Two air hoses of 10 mm and a lead of 8 mm cross the top of a robot's arm from side to side, held there by a bought plastic holder. This part lies between the holder and a machined pad, and has to catch the lines where they sag beside the holder, before they rub on the painted casting. The pad's machined face is about 77 mm wide along the lines. Two M8 threads, 96 mm apart across the lines, hold everything; the holder's foot is 118 × 30 mm and its body 44 mm long along the lines. The lines' undersides run about 51 mm above the pad, and they wander up to 75 mm either way as the arm bends. 600 robots a year need one each.

The lines need a support on each side of the holder, and a channel gives both with two bends. It is laser cut from 3 mm stainless 304, which has no paint for the hoses to wear through.

The base is 107 mm wide and lies flat on the pad, with two 9 mm holes at the holder's own spacing. The same screws therefore clamp both.

The walls stand 42 mm above the pad, about 9 mm below the lines. They touch only when the lines sag, and don't chafe all the time. Between the walls there are 101 mm, so the 44 mm holder has room on both sides.

The channel is 180 mm long, 90 mm each way from the centre, and the wandering lines stay over the walls. Their top edges are cut edges and have to be dressed smooth, since the hoses can rest on them.

The model, in build123d:

```python
"""Hose tray."""

import math
from typing import NamedTuple
from build123d import *

WAYS = {"+x": (1, 0, 0), "-x": (-1, 0, 0), "+y": (0, 1, 0), "-y": (0, -1, 0), "+z": (0, 0, 1), "-z": (0, 0, -1)}
CLEAR = {3: 3.4, 4: 4.5, 5: 5.5, 6: 6.6, 8: 9, 10: 11, 12: 13.5, 16: 17.5, 20: 22, 24: 26}


def across(axis, level=0):
    """The sketch plane square to an axis. Its (u, v) are (y, z) across x, (x, z) across y, and (x, y) across z."""
    return {"x": Plane.YZ, "y": Plane.XZ, "z": Plane.XY}[axis].offset(-level if axis == "y" else level)


HOLDER_PITCH = 48
BRACKET_T = 3


def outline(corners):
    """A face bounded by straight lines through (u, v) corners; (u, v, r) rounds a corner."""
    spots, runs = [Vector(c[0], c[1]) for c in corners], []
    for k, corner in enumerate(corners):
        here, r = spots[k], corner[2] if len(corner) > 2 else 0
        back, on = (spots[k - 1] - here).normalized(), (spots[(k + 1) % len(spots)] - here).normalized()
        half = math.radians(back.get_angle(on)) / 2
        runs.append([here + back * r / math.tan(half), here + (back + on).normalized() * (r / math.sin(half) - r), here + on * r / math.tan(half)] if r else [here])
    edges = []
    for run, following in zip(runs, runs[1:] + runs[:1]):
        if len(run) == 3:
            edges.append(Edge.make_three_point_arc(*run))
        if (following[0] - run[-1]).length > 1e-6:
            edges.append(Edge.make_line(run[-1], following[0]))
    return Face(Wire(edges))


def disc(d, about=(0, 0)):
    return Face(Wire.make_circle(d / 2, Plane((*about, 0))))


def faces_of(sketch):
    return [sketch] if isinstance(sketch, Face) else list(sketch) if isinstance(sketch[0], Face) else [outline(sketch)]


def prism(sketch, axis, start, end, mode=Mode.ADD):
    """Extrudes corners, a face or a list of faces along an axis."""
    extrude([across(axis, start) * f for f in faces_of(sketch)], end - start, dir=WAYS["+" + axis], clean=False, mode=mode)


class Strip(NamedTuple):
    """Sheet of one width, bent along the (x, z) corners of its middle. holes: (diameter, x, y) in level legs."""
    path: list
    width: float
    holes: list
    thickness: float = BRACKET_T


HOSE_TRAY = Strip([(-52, 42), (-52, 1.5), (52, 1.5), (52, 42)], 180, [(CLEAR[8], 0, s * HOLDER_PITCH) for s in (1, -1)])
strip = HOSE_TRAY

spots, t = [Vector(*p) for p in strip.path], strip.thickness
normals = [Vector(0, 0, 1).cross(b - a).normalized() for a, b in zip(spots, spots[1:])]
sides = []
for s in (1, -1):
    corners = [(*(p + (m + n) * (s * t / 2 / (1 + m.dot(n)))),)[:2] + (0 if m is n else t if s * m.cross(n).Z > 0 else 2 * t,) for p, m, n in zip(spots, normals[:1] + normals, normals + normals[-1:])]
    sides += corners[::s]
with BuildPart() as part:
    prism(sides, "y", -strip.width / 2, strip.width / 2)
    prism([disc(d, spot) for d, *spot in strip.holes], "z", -100, 300, Mode.SUBTRACT)

result = part.part
```
